A gas launcher hangs under a drone's centre plate in two clamps. This is the upper half of the front one, and it takes the recoil. Datum: the launcher's axis at the clamp's middle; x to the nose.

- Launcher: 42 mm across. A collar 50 mm across lies against the clamp's front face at x = 10 and pushes aft with 350 N.
- Centre plate: its underside is 28.4 mm above the axis. Its edge is at x = -10 in the middle and comes forward to about x = 0 at y = ±31.
- Fixing to the plate: two M3 x 10 screws from below at (-24, ±17), through the 1.6 mm plate into 5 mm inserts above it.
- Lower clamp half: two M3 screws from below at y = ±26, with a 1 mm gap between the halves.
- 12 a year, up to 45 °C.

In the middle the plate stops short of the clamp, so the piece is a block with a tongue that reaches back under the plate to the screws.

The block is 20 mm long and 62 mm wide. The collar's rim bears on the half ring between 42 and 50 mm, about 290 mm², so 350 N presses with only 1.2 MPa. PETG takes that easily, and printing suits 12 a year. It is printed on the face that meets the plate, which comes out flat.

The tongue is 6.5 mm thick, but the screw heads are sunk to leave 3.6 mm. Then 10 - 3.6 - 1.6 = 4.8 mm of thread reaches the inserts. The clamp screws get melted-in inserts in holes 9.5 mm deep, with 3 mm of wall to the bore.

CAD program (build123d, mm):

```python
"""Front saddle. Origin: on the launcher's axis, in the clamp's middle."""

from build123d import *

UP = (Align.CENTER, Align.CENTER, Align.MIN)
DOWN = (Align.CENTER, Align.CENTER, Align.MAX)
ARM_TOP = 268  # motor pads and arm roots above the floor
ROOT_H = 38
PLATE_T = 1.6
LOWER_TOP = ARM_TOP - ROOT_H
BELLY = LOWER_TOP - PLATE_T
CLEAR = {2.2: 2.5, 2.5: 2.9, 3: 3.4}
INSERT_HOLE_L = 7.5
RAIL_HOLE = (64, 17)
GUN_Z = 200
GUN_D = 42
VALVE_TO = 98
SADDLE_W = 20
SADDLE_HALF = 31
CLAMP_HALF = 26
CLAMP_GAP = 1
FRONT_SADDLE_X, FLANGE_T = VALVE_TO - SADDLE_W / 2, 6.5
SHELF_T = 3.6
HEAD_ROOM = 6.6
FRONT_BOLTS = [(RAIL_HOLE[0], s * RAIL_HOLE[1]) for s in (1, -1)]


def saddle_section():
    """Upper half of a clamp round the launcher, seen along it, about its axis."""
    with BuildSketch() as section:
        with Locations((0, (BELLY - GUN_Z + CLAMP_GAP / 2) / 2)):
            Rectangle(2 * SADDLE_HALF, BELLY - GUN_Z - CLAMP_GAP / 2)
        Circle(GUN_D / 2, mode=Mode.SUBTRACT)
    return section.sketch


top, bolt_x = BELLY - GUN_Z, RAIL_HOLE[0] - FRONT_SADDLE_X
section = saddle_section()
with BuildPart() as saddle:
    extrude(Plane.YZ * section, amount=SADDLE_W / 2, both=True)
    fillet([e for e in saddle.edges().filter_by(Axis.Z) if abs(e.center().Y) > CLAMP_HALF], 2.5)
    with BuildSketch(Plane.XY.offset(top)):  # tongue under the lower plate
        with Locations(((bolt_x - 6) / 2, 0)):
            RectangleRounded(6 - bolt_x, 2 * RAIL_HOLE[1] + 12, 4)
    extrude(amount=-FLANGE_T)
    with Locations(*[(bolt_x, y, top) for _, y in FRONT_BOLTS]):
        Cylinder(CLEAR[3] / 2, FLANGE_T, align=DOWN, mode=Mode.SUBTRACT)
        with Locations((0, 0, -SHELF_T)):
            Cylinder(HEAD_ROOM / 2, FLANGE_T, align=DOWN, mode=Mode.SUBTRACT)
    with Locations(*[(0, s * CLAMP_HALF, CLAMP_GAP / 2) for s in (1, -1)]):
        Cylinder(2, INSERT_HOLE_L + 2, align=UP, mode=Mode.SUBTRACT)

result = saddle.part
```
